A switch box of less than 1 kg has to stand over the pinion of an air actuator, carried between two upright feet; heights here are from the actuator's top face, and x and y from the pinion's axis. The box's underside lies 34 mm up with four M6 threads on a 50 mm circle, at 45° to x, and its shaft, which wears an 18.5 mm clip just below the box, reaches down to the pinion's slot, where its tang must end 0.3 mm above the slot's floor, so the height has to be adjustable. The feet face each other at x = ±30.5 mm, each with M5 threads at y = ±18 mm, 18 mm up and entered from between the feet, where a 39 mm cap also turns, up to 20 mm high; we need 6,000 a year for plant that is hosed down at -10 to 50 °C.

The tang's 0.3 mm of room is less than I would trust two bent pieces to hold, so the height is set at assembly. Each leg has two upright slots, 5.5 mm wide, for the M5 screws. From its normal place the bare bridge can rise 8.5 mm, or drop 3 mm before its legs touch the actuator.

A U of 2 mm DC01 sheet, stamped, bent and painted, suits the light load and 6,000 a year. It is 61 mm wide outside, to fit between the feet, and 57 mm inside, which leaves 9 mm on either side of the turning cap. The two open sides let a spanner reach the screws.

The slots end 2.75 mm short of the bends, so that bending distorts them little. Four 6.6 mm holes take the box's screws. The middle hole is 20 mm because the shaft's clip lies within the sheet's thickness; it clears the clip by 0.75 mm all round.

CAD program (OpenSCAD, mm):

```openscad
// Bracket bridge.

$fn = 96;
eps = 0.01;

SIDES = [1, -1];
F05 = [for (angle = [45 : 90 : 315]) 25 * [cos(angle), sin(angle)]];
SHEET = 2;
BEND_R = 1;
BRACKET_W = 50;
BRIDGE_X = 30.5;
BRIDGE_H = 34;
LEG_END = 3;
SLOT_W = 5.5;
CLAMP_Y = 18;
LEG_SLOT = [9.5, 25.5];
CORNER_R = 3;
BRIDGE_HOLE = 20;
BRIDGE_HOLE_D = 6.6;

// An upright outline with round top corners.
module arch(x, bottom, top, r) {
    hull() {
        for (s = SIDES)
            translate([s * (x - r), top - r])
                circle(r);
        translate([-x, bottom])
            square([2 * x, 1]);
    }
}

// The bent sheet, seen along y.
module bent_sheet() {
    difference() {
        arch(BRIDGE_X, LEG_END - eps, BRIDGE_H, BEND_R + SHEET);
        arch(BRIDGE_X - SHEET, LEG_END - 2 * eps, BRIDGE_H - SHEET, BEND_R);
    }
}

// The legs with their round corners and clamp slots, seen along x.
module leg_outline() {
    difference() {
        hull() {
            for (s = SIDES)
                translate([s * (BRACKET_W / 2 - CORNER_R), LEG_END + CORNER_R])
                    circle(CORNER_R);
            translate([-BRACKET_W / 2, BRIDGE_H])
                square([BRACKET_W, 1]);
        }
        for (s = SIDES)
            hull()
                for (z = LEG_SLOT)
                    translate([s * CLAMP_Y, z])
                        circle(d = SLOT_W);
    }
}

difference() {
    intersection() {
        rotate([90, 0, 0])
            linear_extrude(BRACKET_W + 2 * eps, center = true)
                bent_sheet();
        rotate([90, 0, 90])
            linear_extrude(2 * (BRIDGE_X + eps), center = true)
                leg_outline();
    }
    translate([0, 0, BRIDGE_H - SHEET - eps])
        linear_extrude(SHEET + 2 * eps) {
            circle(d = BRIDGE_HOLE);
            for (at = F05)
                translate(at)
                    circle(d = BRIDGE_HOLE_D);
        }
}
```
